Inside a flat actuator, a flex circuit rolls on edge and needs a fixed anchor standing on the floor. Datum: the anchor's screw axis at the floor.

One M2 screw comes up through the floor and reaches 6.5 mm in. A rib, 1.5 mm high and 7 mm long, stands at x−3.05 and can keep the anchor from turning. The flex is 8 mm wide, with its middle 10.9 mm above the floor. It arrives along the plane x−3, where a 7 mm long clamp holds it with two M1.6 screws at y±1.8. It then turns back round the anchor's end and leaves on the far side. That bend is made once and must be no tighter than 2.5 mm radius.

The cover is 17.5 mm above the floor. Pull is under 1 N. Quantity: 300 a year.

Round-edged aluminium bar already has the right section, so the post is sawn from it and only needs tapping in a jig.

The section is 6 mm wide and 13 mm long. Its flat side is 7 mm long, to match the clamp, and lies 0.05 mm from the rib, so one screw is enough to hold it. The half-round ends have a 3 mm radius, and the flex turns back round one of them without a crease.

At 15.5 mm high the post backs the flex over its full width, with 0.6 mm to spare at the top edge, and stays 2 mm below the cover.

The M2 hole from the foot is drilled 8 mm deep. The clamp's M1.6 holes cross at 10.9 mm, so the two do not meet.

The part in OpenSCAD (millimetres):

```openscad
// Cable post.

$fn = 96;

MOTOR_FLOOR_Z = 18.5;
TAP_DRILL = [[1.6, 1.25], [2, 1.6]];
FLEX_Z = 7.6;
CLAMP_L = 7;
CLAMP_THREAD = 3.7;
CLAMP_DRILL = 4.3;
CLAMP_HOLES = [[-1.8, 0], [1.8, 0]];
CABLE_POST_W = 6;
CABLE_POST_H = 15.5;
CABLE_POST_THREAD = 7.2;
CABLE_POST_DRILL = 8;
eps = 0.01;

module drill(d, depth) {
    translate([0, 0, -eps])
        cylinder(d = d, h = depth + eps);
}

module tap_blind(size, thread, drilled) {
    drill(lookup(size, TAP_DRILL), drilled);
    drill(size, thread);
}

CABLE_POST_THREADS = [for (h = CLAMP_HOLES) [-CABLE_POST_W / 2, h[1 - 1], MOTOR_FLOOR_Z - FLEX_Z]];

difference() {
    linear_extrude(CABLE_POST_H)
        hull()
            for (y = [-CLAMP_L / 2, CLAMP_L / 2])
                translate([0, y])
                    circle(d = CABLE_POST_W);

    tap_blind(2, CABLE_POST_THREAD, CABLE_POST_DRILL);

    for (p = CABLE_POST_THREADS)
        translate(p)
            rotate([0, 90, 0])
                tap_blind(1.6, CLAMP_THREAD, CLAMP_DRILL);
}
```
